- Keeps dust off an optical encoder and clamps its circuit board.
- Datum: the encoder base's underside, distances rearward; x points to the cable's side.
- The base's floor is 1.5 mm thick. A lip on it, up to 3.7 mm, locates the cover from inside: 13.58 mm radius, with a square nose to x = 21.48, 20.16 mm wide.
- Board top: 6.2 mm. Two 2 × 16 mm countersunk screws at (13.6, ±8.2) pass cover and board into the base and end at 0.5 mm.
- A code wheel, 25.4 mm in diameter, spins at 10.7 mm; the sensor reaches 14.7 mm.
- A cable plug, 3.8 × 15 mm, centred at x = 18.5, is pushed in from outside after closing and ends at 16.4 mm.
- A sleeve is shrunk over the cover at 90 °C.
- 3,000 of them a year.

Two jobs compete for the same screws: closing the shell and clamping the board. I give the board priority. Two bosses reach down 9 mm from the roof to the board, and the cover's rim stops 0.2 mm above the base's floor, so the screws' whole pull goes through the board. The lip behind the rim covers that gap.

A thin shell with inner bosses is a moulding. PC-ABS is tough and holds its shape while the sleeve shrinks on. Walls are 1.3 mm with 1° of draft, and the roof's outer edge is rounded so that it doesn't cut the sleeve.

The shell is 14.8 mm high, which puts its inner roof 0.5 mm above the sensor. At the wheel's height the wall still stands 0.8 mm clear.

The plug's window is 4 × 15.2 mm, just 0.1 mm larger on each side, so the plug itself closes it and ends almost flush. Countersinks sink the screw heads flush with the roof, and thin webs tie the bosses to the wall.

The model, in FreeCAD:

```python
"""Encoder cover.

z = 0 is the cover's rim, COVER_UP (1.7 mm) rearward of the base's underside; z points rearward, to the roof.
"""

import math
import FreeCAD as App
import Part
from FreeCAD import Vector

EDGE = 0.2  # broken edge
LOOSE = 0.2  # play of moulded fits
M2_CLEAR = 2.2
SUNK_HEAD_D, SUNK_RIM = 3.8, 0.15  # DIN 965 head
ENCODER_R, ENCODER_LEN = 15, 16.5
NOSE_X, NOSE_HALF, NOSE_R = 22.9, 11.5, 3  # under the sleeve
BASE_T = 1.5
SHELL_T = 1.3
COVER_UP = BASE_T + LOOSE  # the rim stays off the base, so that the screws clamp the board
SHELL_DRAFT, TIE_T = 1, 1
TIE_LEN = 3.7  # from the boss's axis to the middle of the wall
PILLAR_AT = (13.6, 8.2)
PILLAR_D = 4.2
BOARD_UP = 5
BOARD_T = 1.2
BOARD_TOP = BOARD_UP + BOARD_T
HEADER_X = 18.5
PLUG_SIZE = (15, 3.8, 6.2)  # low IDC plug, 10 ways in two staggered rows


def encoder_outline(inset=0.0, z=0.0, radius=ENCODER_R, nose=NOSE_X, half=NOSE_HALF, corner=NOSE_R):
    """A circle and a square nose with round corners, joined by tangents."""
    x, y = nose - corner, half - corner
    lean = math.degrees(math.atan2(y, x) + math.acos((radius - corner) / math.hypot(x, y)))
    radius, corner = radius - inset, corner - inset
    up = Vector(0, 0, 1)

    def on_arc(cx, cy, r, angle):
        a = math.radians(angle)
        return Vector(cx + r * math.cos(a), cy + r * math.sin(a), z)

    back = Part.makeCircle(radius, Vector(0, 0, z), up, lean, 360 - lean)
    lower = Part.makeCircle(corner, Vector(x, -y, z), up, 360 - lean, 360)
    upper = Part.makeCircle(corner, Vector(x, y, z), up, 0, lean)
    return Part.Wire([
        back,
        Part.makeLine(on_arc(0, 0, radius, -lean), on_arc(x, -y, corner, -lean)),
        lower,
        Part.makeLine(on_arc(x, -y, corner, 0), on_arc(x, y, corner, 0)),
        upper,
        Part.makeLine(on_arc(x, y, corner, lean), on_arc(0, 0, radius, lean)),
    ])


def drafted_block(inset, length):
    """The outline raised from z = 0, narrowing by the draft."""
    return Part.makeLoft([encoder_outline(inset), encoder_outline(inset + length * slope, length)], True, True)


def both_sides(x, y):
    return [(x, y), (x, -y)]


def pillar_tie(x, y):
    """A web from a boss out into the wall beside it."""
    low, high = TIE_T / 2, TIE_T / 2 + boss_len * slope
    profile = Part.makePolygon([
        Vector(x - low, y, board),
        Vector(x + low, y, board),
        Vector(x + high, y, board + boss_len),
        Vector(x - high, y, board + boss_len),
        Vector(x - low, y, board),
    ])
    return Part.Face(profile).extrude(Vector(0, math.copysign(TIE_LEN, y), 0))


def rectangle(x, width, depth, z):
    return Part.makePolygon([
        Vector(x - width / 2, -depth / 2, z),
        Vector(x + width / 2, -depth / 2, z),
        Vector(x + width / 2, depth / 2, z),
        Vector(x - width / 2, depth / 2, z),
        Vector(x - width / 2, -depth / 2, z),
    ])


slope = math.tan(math.radians(SHELL_DRAFT))
height, board = ENCODER_LEN - COVER_UP, BOARD_TOP - COVER_UP
boss_len = ENCODER_LEN - SHELL_T - BOARD_TOP

cover = drafted_block(0, height)
cover = cover.makeFillet(SHELL_T * 2 / 3, [e for e in cover.Edges if e.BoundBox.ZMin > height - EDGE])
cover = cover.cut(drafted_block(SHELL_T, height - SHELL_T))
ceiling_edges = [e for e in cover.Edges if abs(e.CenterOfMass.z - (height - SHELL_T)) < EDGE]
cover = cover.makeFillet(SHELL_T / 3, ceiling_edges)

pillars = []
for x, y in both_sides(*PILLAR_AT):  # bosses that clamp the board
    pillars.append(Part.makeCone(PILLAR_D / 2, PILLAR_D / 2 + boss_len * slope, boss_len, Vector(x, y, board)))
    pillars.append(pillar_tie(x, y))
cover = cover.multiFuse(pillars).removeSplitter()

hole_len = boss_len + SHELL_T
sink_r = SUNK_HEAD_D / 2 + SUNK_RIM
for x, y in both_sides(*PILLAR_AT):
    cover = cover.cut(Part.makeCone(M2_CLEAR / 2 + hole_len * slope, M2_CLEAR / 2, hole_len, Vector(x, y, board)))
    cover = cover.cut(Part.makeCone(0, sink_r, sink_r, Vector(x, y, height - sink_r)))  # 90 degree countersink

# window for the ribbon's plug
window_x, window_y = PLUG_SIZE[1] + LOOSE, PLUG_SIZE[0] + LOOSE
widening = 2 * SHELL_T * slope
window = Part.makeLoft([
    rectangle(HEADER_X, window_x, window_y, height - SHELL_T),
    rectangle(HEADER_X, window_x + widening, window_y + widening, height),
], True, True)
cover = cover.cut(window)

result = cover.removeSplitter()
Part.show(result)
```
